- Closes the top of the front cross member in a welded machine bed, and is the landing for the slat table and two covers.
- Datum: middle of the member, x across the bed, y to the rear; top face 470 mm above the floor.
- It meets the girders' webs at x ±820, and two upright webs whose outer faces are at y ±80.
- Table: two M10 screws at x ±600, y 60. The table's end tube stands from y 30 to 90 and presses down with up to 6 kN.
- Front panel: M6 at x 0 and ±700, y -55.
- Front cap: M6 at x 0 and ±700, y 15.
- The member is a closed box, so nothing can be held from below.
- Yearly need: 300.

With no reach from below, every screw needs its thread in the plate. At 12 mm, S235 gives the M10 table screws more than one diameter of thread, and the M6 cover screws two.

The plate is a laser-cut rectangle, 1640 x 160 mm. It spans from girder to girder and lies over both webs, to which it is welded. The table's tube stands above the rear web, so its 6 kN goes straight down into that web and hardly bends the plate.

All eight holes are drilled and tapped through after welding. Weld shrinkage would otherwise shift them against the table and the covers, which are made separately. The M10 holes lie 20 mm from the rear edge, two diameters.

The model, in FreeCAD:

```python
"""Front flange."""

import FreeCAD as App
import Part
from FreeCAD import Vector

BOTH = (1, -1)
PLATE = 12
WEB_IN = 820
CROSS_W, CROSS_TOP, CROSS_END, BAY = 160, 470, 2025, 1105
CROSS_YS = [-CROSS_END + k * BAY for k in range(4)] + [CROSS_END]
PANEL_Y = 2220
FRONT_CAP_D = 195
TABLE_Y = -365
TABLE_HALF_L = 1630
END_TUBE = (60, 100, 4)
TABLE_FIX_X = 600


def row(count, pitch):
    return [(k - (count - 1) / 2) * pitch for k in range(count)]


COVER_XS = row(3, 700)

y = CROSS_YS[0]

PANEL_TOP_SCREWS = [(x, -CROSS_END - 55 - y) for x in COVER_XS]
CAP_SCREWS = [(x, -(PANEL_Y - FRONT_CAP_D) + 15 - y) for x in COVER_XS]
TABLE_SCREWS = [(s * TABLE_FIX_X, TABLE_Y - (TABLE_HALF_L - END_TUBE[0] / 2) - y) for s in BOTH]


def tap(d, points, through):
    """Threads through a wall so thick."""
    return [Part.makeCylinder(d / 2, through, Vector(px, py, CROSS_TOP - through)) for px, py in points]


def make_cross_flange(z):
    return Part.makeBox(2 * WEB_IN, CROSS_W, PLATE, Vector(-WEB_IN, -CROSS_W / 2, z))


part = make_cross_flange(CROSS_TOP - PLATE)
holes = tap(6, PANEL_TOP_SCREWS, PLATE)
holes += tap(6, CAP_SCREWS, PLATE)
holes += tap(10, TABLE_SCREWS, PLATE)

result = part.cut(holes)
Part.show(result)
```
